Cools the mains bridge rectifier of a server power supply. It stands on the circuit board in the fan's air stream, which runs parallel to the rectifier's face.

- Heat: 8 W, in air of up to 50 °C at the server side.
- Rectifier: 22 wide, 3.5 thick, from 2 to 20.6 above the board, with a hole for an M3 screw 17 up, on the centre line. Its leads enter the board 2.7 in front of the cooled face, and their solder pads must stay clear.
- Board: two plated holes of 1.75, 11.5 apart, 3.1 behind the cooled face.
- Room: 27.4 above the board, 15 behind the face, 12 each way along the air from the centre line; in front, 10 is free above the rectifier.
- Quantity: 300,000 a year.

With a constant section along the air, this is an extrusion: aluminium 6063-T6, sawn to 23, then drilled and tapped.

A 5 mm upright plate takes the rectifier and gives the M3 screw a full thread. Seven fins, 1 thick and 9 deep, stand behind it at 3.6 pitch. The 2.6 gaps run with the air. The top two fins also reach forward over the rectifier, where there is room. The whole is 26.5 high and has about 50 cm² of surface for the 8 W.

The lowest fin starts 3.9 above the board. On the rectifier's side the foot steps back by 1.2 over a height of 2, to clear the solder pads.

Aluminium does not take ordinary solder, so two 1.5 holes, 6 deep in the foot, receive pressed-in solder pins that line up with the board's holes. The section's corners are rounded by 0.4 for the extrusion die.

CAD program (CadQuery, mm):

```python
"""Bridge heat sink."""

import cadquery as cq

M3 = 3
SINK_T = 5
FIN_L = 9
FIN_T = 1
FIN_PITCH = 3.6
FIN_FIRST = 4.4
FINS = 7
SINK_PIN = 1.5
SINK_PIN_DEEP = 6
SINK_STEP = (1.2, 2)
BRIDGE_SINK_L = 23
DEVICE_Z = FIN_FIRST + 3.5 * FIN_PITCH
BRIDGE_PINS = [((SINK_T + SINK_STEP[0]) / 2, k * BRIDGE_SINK_L / 4) for k in (-1, 1)]


def around(centre, size):
    return centre - size / 2, centre + size / 2


def patch(u, v):
    """A bar as long as the sink, its section a rectangle between two ranges."""
    return (
        cq.Workplane("XZ")
        .moveTo(sum(u) / 2, sum(v) / 2)
        .rect(u[1] - u[0], v[1] - v[0])
        .extrude(length / 2, both=True)
    )


length = BRIDGE_SINK_L
screws = [0]
pins = BRIDGE_PINS

top = FIN_FIRST + (FINS - 1) * FIN_PITCH + FIN_T / 2
sink = patch((0, SINK_T), (0, top)).cut(patch((0, SINK_STEP[0]), (0, SINK_STEP[1])))
for z in (FIN_FIRST + k * FIN_PITCH for k in range(FINS)):  # the top fins also reach over the devices
    sink = sink.union(patch((-FIN_L if z > DEVICE_Z + FIN_PITCH else 0, SINK_T + FIN_L), around(z, FIN_T)))
sink = sink.edges("|Y").fillet(0.4)

screw_holes = (
    cq.Workplane("YZ")
    .pushPoints([(y, DEVICE_Z) for y in screws])
    .circle(M3 / 2)
    .extrude(SINK_T + 1)
)
pin_holes = cq.Workplane("XY").pushPoints(pins).circle(SINK_PIN / 2).extrude(SINK_PIN_DEEP)

result = sink.cut(screw_holes).cut(pin_holes)
```
